The arm of a small crane is a hollow link of thin sheet. Two of these parts, one inside each side wall, join its root to the lifting carriage.

Datum: the carriage's flat front face, at the link's mid-height.

- The carriage has three M6 threads in a vertical row at 0 and ±42 mm. The row lies 22 mm in from the inner face of the link's side wall.
- The side wall is 2 mm thick. Its four holes for M6 screws lie 28 mm in front of the carriage, at heights of ±17 and ±40 mm. The screws come from outside.
- The room inside the link is 116 mm high.
- With a full load, lifting at 1.2 g, each part takes about 120 N m that tips the arm down, and 170 N of weight.
- The arm is taken off for service from time to time.
- 80 a year.

Two sets of screws cross in this part: three run along the arm into the carriage, and four come in through the side wall. A solid bar gives both enough depth. I saw it from 40 × 30 mm aluminium flat bar, 108 mm long, which leaves 4 mm above and below in the link.

The three 6.6 mm through holes sit 7 mm off the bar's middle, away from the side wall. The side threads are M6, 12 mm deep, with their core drilled to 15, just the middle. The outer ones lie almost level with the outer through holes. With those holes in the middle they would break into each other; this way 3.7 mm of metal stays between them.

The height keeps the screw forces low. Tipping about the bar's lower edge, the top screw takes 120 000 × 96 / (96² + 54² + 12²) = 940 N, which is little for an M6.

CAD program (CadQuery, mm):

```python
"""Root bar. Stands on the carriage, at x = 0, inside the shell's side, at +y."""

import cadquery as cq

PITCH = {3: 0.5, 4: 0.7, 5: 0.8, 6: 1, 8: 1.25, 10: 1.5, 12: 1.75, 14: 2, 16: 1.5, 20: 1.5}  # coarse, but fine for M16 and M20
CLEAR = {3: 3.4, 4: 4.5, 5: 5.5, 6: 6.6, 8: 9, 10: 11, 12: 13.5, 14: 15.5}
CARRIAGE_X = 100
CARRIAGE_T = 8
CARRIAGE_FACE = CARRIAGE_X + CARRIAGE_T
ROOT_BAR = (40, 30, 108)
ROOT_SCREW_Y = 72
ROOT_SCREW_Z = (-42, 0, 42)
SHELL_T = 2
UPPER = dict(x=(118, 592), half=96, high=128, floor=(165, 233, 301, 390, 428, 466, 504, 542, 580), rows=(-40, -17, 17, 40))  # the link; rows are the heights of the screws in its side wall
END_SCREW = 18  # from a shell's end
ROOT_Y = UPPER["half"] - SHELL_T - ROOT_BAR[1] / 2


def tapped(body, plane, d, points, depth):
    """Blind threads; the core is drilled three pitches deeper."""
    return (
        body.copyWorkplane(plane)
        .pushPoints(points)
        .hole(d, depth)
        .copyWorkplane(plane)
        .pushPoints(points)
        .hole(round(d - PITCH[d], 1), depth + 3 * PITCH[d])
    )


long, wide, high = ROOT_BAR
bar = (
    cq.Workplane("XY")
    .box(long, wide, high, centered=(False, True, True))
    .copyWorkplane(cq.Workplane("YZ", origin=(long, 0, 0)))
    .pushPoints([(ROOT_SCREW_Y - ROOT_Y, z) for z in ROOT_SCREW_Z])
    .hole(CLEAR[6])
)
side = cq.Workplane("ZX", origin=(0, wide / 2, 0))
bar = tapped(bar, side, 6, [(z, UPPER["x"][0] + END_SCREW - CARRIAGE_FACE) for z in UPPER["rows"]], 12)

result = bar
```
